For a robotic mower's cutting disc we need a small swinging blade. Three hang below the disc, 120 degrees apart.

- Pivot: a shoulder 6 mm across and 1.4 mm long, between the disc and a 10 mm screw head, 62.5 mm from the disc's axis.
- The blades' outermost points sweep a 180 mm circle at 2,900 rpm, in either direction.
- When a blade hits something hard it must fold back wholly under the disc, which is 150 mm across. Screw heads fill the middle out to 16 mm radius.
- It cuts grass, and meets twigs, sand and wet. The owner replaces it, so it must be cheap.
- Low mass, for safety and for the motor's sake.
- 60,000 a year, plus spares.

Thin hardened stainless keeps an edge in wet grass, and a blade this plain comes off a compound die in one stroke. It is 420 steel, 35 x 18 x 0.6 mm, about 2.6 g.

The hole lies 8 mm from one end, so the far corners reach √(89.5² + 9²) = 90 mm from the disc's axis. Folded inward, the blade lies between about 35 and 71 mm radius: inside the disc's edge and clear of the screw heads.

Both long edges are ground at 20 degrees to a land of 0.1 mm. The blade therefore cuts whichever way the disc turns, and lasts twice as long if the direction alternates.

At 304 rad/s it pulls with 0.0026 × 0.0725 × 304² = 17 N. Beside the hole, where the ground edges leave 6.3 mm², that is 17 / 6.3 = 2.7 MPa, so strength doesn't set the thickness. The 6.3 mm hole and 0.8 mm of free height let it swing with some dirt in the joint.

The model, in build123d:

```python
"""Blade."""

import math
from functools import cache
from build123d import *

BLADE_L, BLADE_W, BLADE_T, BLADE_EYE, BLADE_HOLE, BLADE_BEVEL = 35, 18, 0.6, 8, 6.3, 20


def slope(angle):
    return math.tan(math.radians(angle))


BLADE_LAND = 0.1


@cache
def make_blade():
    """Double-edged; the origin is its pivot."""
    bevel, half = (BLADE_T - BLADE_LAND) / slope(BLADE_BEVEL), BLADE_W / 2
    with BuildPart() as blade:
        with BuildSketch():
            with Locations((BLADE_L / 2 - BLADE_EYE, 0)):
                RectangleRounded(BLADE_L, BLADE_W, 0.5)
            Circle(BLADE_HOLE / 2, mode=Mode.SUBTRACT)
        extrude(amount=BLADE_T)
        with BuildSketch(Plane.YZ):
            Polygon((-half - 0.2, 0), (half + 0.2, 0), (half + 0.2, BLADE_LAND - 0.2 * slope(BLADE_BEVEL)), (half - bevel, BLADE_T), (bevel - half, BLADE_T), (-half - 0.2, BLADE_LAND - 0.2 * slope(BLADE_BEVEL)), align=None)
        extrude(amount=BLADE_L, both=True, mode=Mode.INTERSECT)
    return blade.part


result = make_blade()
```
